Two round cables leave a motor through the front wall of a plastic hood. Each needs a seal against dust and drips. Heights are from the top of the motor's body.

- Cable: 9 mm across, its centre 7 mm up. The two cables are 16 mm apart.
- Hood wall: 2 mm thick, with a notch open at the bottom. The notch has a round top of 5.9 mm radius about the cable's centre and nearly straight sides below. The roof inside is 13 mm up.
- Screw cup: midway between the cables, a round cup 9 mm across hangs from the hood's roof down to 10.5 mm up. It leaves only 0.8 mm to the inside of the front wall.
- Under the notch runs a foam gasket, pressed down to 1.25 mm.
- The hood comes down from above and is the only thing that presses on the seal.
- A pull on the cable must not draw the seal out through the wall.
- It is threaded onto the cable before the contacts are crimped on.
- The body gets up to 95 °C hot. 24,000 a year.

EPDM stands 95 °C for years and stays soft enough to seal under a light plastic hood. The piece is pressed in a mould parted at its flange.

- The outside copies the notch: a round back on a flat foot. The foot sits 1.25 mm up, on the pressed gasket, so rubber and foam close the opening together.
- Above and beside the cable the free wall is 1.75 mm. The notch leaves 1.4 mm, so the hood squeezes it by a fifth onto the cable. Under the cable the wall is 1.25 mm, and the foam presses it up.
- The 9 mm hole is closed all round. A split would be easier to fit but would leave a path for water, and the piece goes on before crimping anyway.
- Inside the hood, a flange 1.5 mm thick and 14 mm wide reaches from the gasket to the roof. It is wider than the notch, so it can't be pulled through, and it leaves 2 mm to its neighbour.
- Both upper corners of the flange are cut back by a step 1.7 mm wide and 2.8 mm high. A plain inner corner would run up to 0.65 mm into the screw cup, and the hood would come down on the rubber. The stepped flange clears the cup by 0.1 mm at the nearest point and still covers the notch. With a step on each side, one piece serves both cables.
- The body in front of the flange is 3 mm long and passes right through the 2 mm wall.

CAD program (CadQuery, mm):

```python
"""Grommet."""

import math
import cadquery as cq

DRAFT = 1  # outer walls of castings and mouldings
HOOD_FRONT_H = 15
HOOD_WALL = 2
CABLE_D = 9
CABLE_Z = 7
GASKET_ROOM = 1.25
GROMMET_R = 5.9
GROMMET_SQUEEZE = 0.2  # of its wall
GROMMET_L = 4.5
GROMMET_FLANGE_W = 14
GROMMET_FLANGE_T = 1.5
GROMMET_STEP_W = 1.7  # the flange's upper corners clear the hood's screw cup
GROMMET_STEP_H = 2.8


def lean(height, angle):
    """How far a drafted wall leans over its height."""
    return abs(height) * math.tan(math.radians(angle))


def grommet_section(radius, foot):
    """A round back on a flat foot."""
    half_foot = radius + lean(CABLE_Z, DRAFT)
    return (
        cq.Workplane("YZ")
        .moveTo(-half_foot, foot)
        .lineTo(half_foot, foot)
        .lineTo(radius, CABLE_Z)
        .threePointArc((0, CABLE_Z + radius), (-radius, CABLE_Z))
        .close()
    )


# At its free size: the hood squeezes it onto the cable and the gasket
wall = (GROMMET_R - CABLE_D / 2) / (1 - GROMMET_SQUEEZE)
body = grommet_section(CABLE_D / 2 + wall, GASKET_ROOM).extrude(GROMMET_L - GROMMET_FLANGE_T)

flange_top = HOOD_FRONT_H - HOOD_WALL
flange = (
    cq.Workplane("YZ")
    .center(0, (GASKET_ROOM + flange_top) / 2)
    .rect(GROMMET_FLANGE_W, flange_top - GASKET_ROOM)
    .extrude(-GROMMET_FLANGE_T)
)
# a step in both upper corners of the flange
steps = (
    cq.Workplane("YZ")
    .pushPoints([(side * GROMMET_FLANGE_W / 2, flange_top) for side in (-1, 1)])
    .rect(2 * GROMMET_STEP_W, 2 * GROMMET_STEP_H)
    .extrude(-GROMMET_FLANGE_T)
)
cable = (
    cq.Workplane("YZ")
    .center(0, CABLE_Z)
    .circle(CABLE_D / 2)
    .extrude(GROMMET_L, both=True)
)

result = body.union(flange.cut(steps)).cut(cable)
```
